Job: connect the sheet-metal case of a plug-in power module electrically to the metal bay it slides into. Two are fitted per module, one in the top and one in the floor, so 200,000 a year.

Datum: the panel's outer face, z = 0, with z running into the case; x from the spring's middle; y back from the module's front. The panel is 0.76 mm thick. It has four windows, each 5.4 mm wide, at x = ±4.7 and ±13, from y 43.2 to 55.8. Two flush 3 mm rivets sit at x = ±7.5, y 60.5.

The bay's wall lies up to 0.7 mm outside the panel and may at worst touch it. The module slides in toward +y and out again many times. In the floor, a thin insulating film lies at z 1.5 above the windows and must not be cut.

Contact is needed at a gap of 0.7 mm, and the spring has to survive being pressed flush. I use 301 stainless spring strip, 0.2 mm thick, formed in a progressive die with wide bends of 2.5 mm radius.

Four fingers, 4.6 mm wide, share one strap that is riveted inside the panel. Each crest stands 0.9 mm out when free. It lies 7.3 mm from the strap, so pressing it flush takes about 4 N and stresses the strip to about 1,000 MPa. Only hard-rolled strip stands that; thicker strip would raise the stress in proportion.

Both flanks of the crest are sloped, so the bay's edge rides over it in either direction. Flush in the bay, the free end swings up toward the insulating film. I therefore turn the tip back outward, and only a rounded knee can touch the film.

The part in CadQuery (millimetres):

```python
"""Earthing spring. Four fingers, drawn free: the bay presses them in. Their tips turn away from the liner. z = 0 is the case's outer face."""

import math

import cadquery as cq

T = 0.76                          # the panel's thickness
M = T / 2
RIVET_HOLE = 3.1
FOIL = 0.2
FINGER_XS = (-13, -4.7, 4.7, 13)
FINGER_W = 4.6
FINGER_Y = (43.2, 55.8)
FINGER_OUT = 1
SPRING_RIVETS, SPRING_END = [(-7.5, 60.5), (7.5, 60.5)], 64.5


def folded(plane, width, points, t, r):
    """Sheet of thickness t whose middle follows the points, with bends of inside radius r."""
    points = [cq.Vector(*p) for p in points]
    normals = []
    for a, b in zip(points, points[1:]):
        d = (b - a).normalized()
        normals.append(cq.Vector(-d.y, d.x))

    bends = []
    for p, n0, n1 in zip(points[1:-1], normals, normals[1:]):
        radius = math.copysign(r + t / 2, n0.cross(n1).z)  # positive for a left turn
        centre = p + (n0 + n1) * (radius / (1 + n0.dot(n1)))
        bends.append((centre, radius, (n0, (n0 + n1).normalized(), n1)))

    def arc(bend, offset):
        centre, radius, directions = bend
        return [centre - n * (radius - offset) for n in directions]

    h = t / 2
    start, end = points[0], points[-1]
    first, last = normals[0] * h, normals[-1] * h

    section = plane.moveTo((start + first).x, (start + first).y)
    for bend in bends:
        a, m, b = arc(bend, h)
        section = section.lineTo(a.x, a.y).threePointArc(m, b)
    section = section.lineTo((end + last).x, (end + last).y).lineTo((end - last).x, (end - last).y)
    for bend in reversed(bends):
        a, m, b = arc(bend, -h)
        section = section.lineTo(b.x, b.y).threePointArc(m, a)
    return section.lineTo((start - first).x, (start - first).y).close().extrude(width)


inside, crest = T + FOIL / 2, (FINGER_Y[0] + FINGER_Y[1]) / 2

spring = (
    cq.Workplane("XY", origin=(0, 0, T))
    .moveTo((FINGER_XS[0] + FINGER_XS[-1]) / 2, (FINGER_Y[1] + 1 + SPRING_END) / 2)
    .rect(FINGER_XS[-1] - FINGER_XS[0] + FINGER_W + 2, SPRING_END - FINGER_Y[1] - 1)
    .extrude(FOIL)
    .edges("|Z")
    .fillet(0.8)
)
rivet_holes = (
    cq.Workplane("XY", origin=(0, 0, T - 1))
    .pushPoints(SPRING_RIVETS)
    .circle(RIVET_HOLE / 2)
    .extrude(FOIL + 2)
)
spring = spring.cut(rivet_holes)

for x in FINGER_XS:
    finger = folded(
        cq.Workplane("YZ", origin=(x - FINGER_W / 2, 0, 0)),
        FINGER_W,
        [
            (FINGER_Y[0] + 0.4, FOIL),
            (FINGER_Y[0] + 2.2, M + 0.3),
            (crest, -FINGER_OUT),
            (FINGER_Y[1] - 0.4, inside),
            (FINGER_Y[1] + 2, inside),
        ],
        FOIL,
        2.5,
    )
    spring = spring.union(finger)

result = spring
```
